- What it does: closes the round opening on each side of a running robot's knee, over joint screws on one side and a bearing on the other.
- Seat: a bored recess in the knee's flat side face, 60.00 mm in diameter and 1.5 mm deep, with a 0.5 mm chamfer at its mouth. The face around it is 74.6 mm across, and the knee rounds off from there.
- Nothing limits its height outward, but it must not catch on things.
- Load: none from the joint. It meets knocks and scrapes when the robot falls, and must stay on through hard landings.
- Service: technicians remove it to reach the screws and then refit it. No fastener should show.
- Dry halls and tracks, with grit.
- Quantity: 400 a year.

A round cover that takes scrapes and holds itself in a bore is a lathe part. I turn it from 6061, then tumble and anodise it.

The spigot is 60.09 mm in a 60.00 mm recess, and this 0.09 mm press holds the cap without screws. It is 1.3 mm long in a recess 1.5 mm deep, so the rim seats on the knee's face before the spigot touches bottom. Between the recess's chamfer and the spigot's own of 0.3 mm, 0.5 mm of that length grips.

The rim is 74 mm across, which covers the recess's chamfered edge by 6.5 mm all round and ends 0.3 mm inside the edge of the face. From a rounded edge the outside rises in one shallow dome to 7 mm. Left bare, edge and dome would meet in a corner of 106°, 1.8 mm proud of the knee's face, which can catch in a fall; tumbling would only dull it. So I turn a radius of 1.5 mm there. It starts 0.67 mm above the face, which leaves the chamfer under the rim whole.

A 0.5 mm chamfer under the rim lets in a blade to prise the cap off. The cap is solid, about 61 g, which saves a second turning operation at the price of some mass.

The model, in CadQuery:

```python
"""Knee cap."""

import math
import cadquery as cq

CAP_PRESS = 0.09
LEAD = 0.5
KNEE_CAP = (74, 60, 7)  # outside, spigot, dome
CAP_SEAT, CAP_RIM = 1.5, 1.8
CAP_ROUND = 1.5  # radius between edge and dome, which would else meet at CAP_RIM


def make_cap(outside, spigot, dome):
    """The chamfer under its rim takes the blade that prises it off. Its edge is rounded into the dome, so that no corner catches."""
    r, seat = outside / 2, (spigot + CAP_PRESS) / 2
    bow = (r * r + (dome - CAP_RIM) ** 2) / (2 * (dome - CAP_RIM))  # the dome's radius
    tilt = math.asin((r - CAP_ROUND) / (bow - CAP_ROUND))  # the dome's slope where the rounding meets it
    edge = dome - bow + (bow - CAP_ROUND) * math.cos(tilt)  # the height at which the rounding starts
    return (
        cq.Workplane("XZ")
        .moveTo(0, -CAP_SEAT + 0.2)
        .lineTo(seat - 0.3, -CAP_SEAT + 0.2)
        .lineTo(seat, -CAP_SEAT + 0.2 + 0.3)
        .lineTo(seat, 0)
        .lineTo(r - LEAD, 0)
        .lineTo(r, LEAD)
        .lineTo(r, edge)
        .tangentArcPoint((bow * math.sin(tilt), dome - bow + bow * math.cos(tilt)), relative=False)
        .threePointArc((bow * math.sin(tilt / 2), dome - bow + bow * math.cos(tilt / 2)), (0, dome))
        .close()
        .revolve(360, (0, 0), (0, 1))
    )


result = make_cap(*KNEE_CAP)
```
